The limit-switch cable plugs into a small round socket at the back of a stage. The wall there is 20 mm thick, far more than the socket can grip, so it needs a mount of its own.

Take the socket's axis as the origin, on the wall's outer face, with left and right as seen from the stage's front end. The wall ends 9 mm to the right, 18 below and 16.5 above. It has a 13.5 mm hole on the axis, in which the socket's nut, 11 mm across flats and 2 thick, can lie. A 5 mm assembly hole at 7.5 left and 7 up must be covered for good.

The socket has an M9 × 0.6 thread with two flats 8.2 mm apart, and a 10 mm flange outside. It must not turn when a plug is pushed in or pulled. Its shell also earths the aluminium body, so the current has to get through this part. 300 a year.

Stainless steel 304, 1.5 mm thick, laser-cut and tumbled. It stays bare: a coating would break the earth path from the socket's shell through the plate and its screws to the body. The body's threads for these screws must be free of anodising too.

The hole is 9.1 mm across with two flats 8.3 mm apart, 0.1 mm over the socket in both directions. The flats stop the socket from turning, and its own nut clamps it from behind, inside the wall's hole.

The outline is 18 × 28 mm with 2 mm corners. It is not symmetrical about the socket: it reaches 7 mm to the right, where the wall ends at 9, and 11 mm to the left, so that it laps the assembly hole by 1 mm. Two M2.5 screws sit 10.5 mm above and below the axis, which leaves 2.5 mm of wall between their threads and the 13.5 mm hole.

CAD program (FreeCAD, mm):

```python
"""Socket plate."""

import FreeCAD as App
import Part
from FreeCAD import Vector


def grid(xs, ys):
    return [(x, y) for x in xs for y in ys]


def both(value, about=0):
    return (about - value, about + value)


CLEARANCE = {2: 2.4, 2.5: 2.9, 3: 3.4, 4: 4.5, 6: 6.6}
SOCKET_D = 9
SOCKET_FLATS = 8.2
PANEL_PLAY = 0.1
PANEL_X, PANEL_H, PANEL_T, PANEL_R = (-11, 7), 28, 1.5, 2  # the socket plate, from the socket's axis
PANEL_HOLES = grid([0], both(10.5))

plate = Part.makeBox(PANEL_X[1] - PANEL_X[0], PANEL_H, PANEL_T, Vector(PANEL_X[0], -PANEL_H / 2, 0))
corners = [e for e in plate.Edges if e.BoundBox.ZLength > PANEL_T / 2]
plate = plate.makeFillet(PANEL_R, corners)

flats = SOCKET_FLATS + PANEL_PLAY
socket = Part.makeCylinder((SOCKET_D + PANEL_PLAY) / 2, PANEL_T)
socket = socket.common(Part.makeBox(flats, PANEL_H, PANEL_T, Vector(-flats / 2, -PANEL_H / 2, 0)))
holes = [Part.makeCylinder(CLEARANCE[2.5] / 2, PANEL_T, Vector(x, y, 0)) for x, y in PANEL_HOLES]
plate = plate.cut([socket] + holes)

result = plate
Part.show(result)
```
